A sealed switchgear box stands on a 4 mm aluminium shelf in a robot's nose. Eighteen M5 screws, set with medium thread lock, pass through its floor into threads in the shelf, and each hole is a way in for water. This part seals them. Coordinates are in mm from the middle of the box's floor.

- Screws at x -85 and 25, y -4, -52 and -100; x 58 and 114, y -41 and -63; x 47 and 115, y -4 and -100; x -75 and 55, y 37 and 66.
- The shelf is flat only from x -91 on, and ends at y 100, beside a row of cable glands.
- The box's floor ends at x 130 and y -140.
- The box must stand level and firm.
- Damp air, splashes, engine-bay warmth nearby.
- Annual need: 24.

Eighteen scattered holes are easier to seal with one sheet than with eighteen rings, and a sheet also keeps the box level. I cut it by laser from 1.5 mm EPDM, which stands damp and warmth. It is thin, so the screws squeeze it without the box rocking.

The sheet is 216 x 232 mm with 4 mm corners, and reaches from x -90 to 126 and from y -135 to 97. So it stays on the flat of the shelf, inside the box's edge and clear of the glands. The holes are 5.5 mm, an easy fit on M5.

The tightest place is the row at x -85. The shelf's bend leaves only 2.25 mm of rubber outside those holes, so that edge has to be looked at when the box is fitted. Everywhere else at least 8 mm remains.

The sheet also insulates the aluminium box from the shelf, and the screws' heads bear on the plastic feet of the fuses, contactors and bus bars, so nothing surely bonds the box. With 96 V inside, that is a hazard: I ask the designers of box and shelf to join the two by a 16 mm2 copper bonding lead, on bare metal at both ends, and the box must not be put to use without it. The lead runs from a sealed M6 stud in the box's wall at y -140 to an M6 screw in the strip of shelf in front of that wall. There it lies outside the sheet, which needs no hole for it.

The model, in build123d:

```python
"""Power box gasket. x and y run from the middle of the box's floor; z = 0 is the top of the shelf, and the box stands on the sheet's upper face."""

from build123d import *

FUSES_AT = {"Main fuse": (-30, -4), "Generator fuse": (-30, -52), "Charge fuse": (-30, -100)}  # from the middle of the box's floor
TAP_FUSES_AT = ((86, -41), (86, -63))
TAP_FUSE_HOLES = 56
CONTACTORS_AT, BUS_AT = {"Contactor": (81, -4), "Charge contactor": (81, -100)}, ((-10, 66), (-10, 37))  # plus and minus
FUSE_HOLES = 110
CONTACTOR_HOLES = 68
BUS_HOLES = 130
GASKET_T = 1.5
POWER_GASKET = (216, 232)
POWER_GASKET_AT = (18, -19)
CLEAR = {3: 3.4, 4: 4.5, 5: 5.5, 6: 6.6, 8: 9, 10: 11, 12: 13.5, 16: 17.5, 20: 22}  # ISO 273
CUT = Mode.SUBTRACT


def pair(centre, spacing):
    return [(centre[0] + x, centre[1]) for x in (-spacing / 2, spacing / 2)]


SWITCHGEAR_SCREWS = [at for places, spacing in ((FUSES_AT.values(), FUSE_HOLES), (TAP_FUSES_AT, TAP_FUSE_HOLES), (CONTACTORS_AT.values(), CONTACTOR_HOLES), (BUS_AT, BUS_HOLES))
                     for place in places for at in pair(place, spacing)]
size = POWER_GASKET
centre = POWER_GASKET_AT
holes = SWITCHGEAR_SCREWS
screw = 5

with BuildPart() as sheet:  # the screws squeeze it; their thread lock seals the shelf's threads
    with BuildSketch():
        with Locations(centre):
            RectangleRounded(*size, 4)
        with Locations(*holes):
            Circle(CLEAR[screw] / 2, mode=CUT)
    extrude(amount=GASKET_T)

result = sheet.part
```
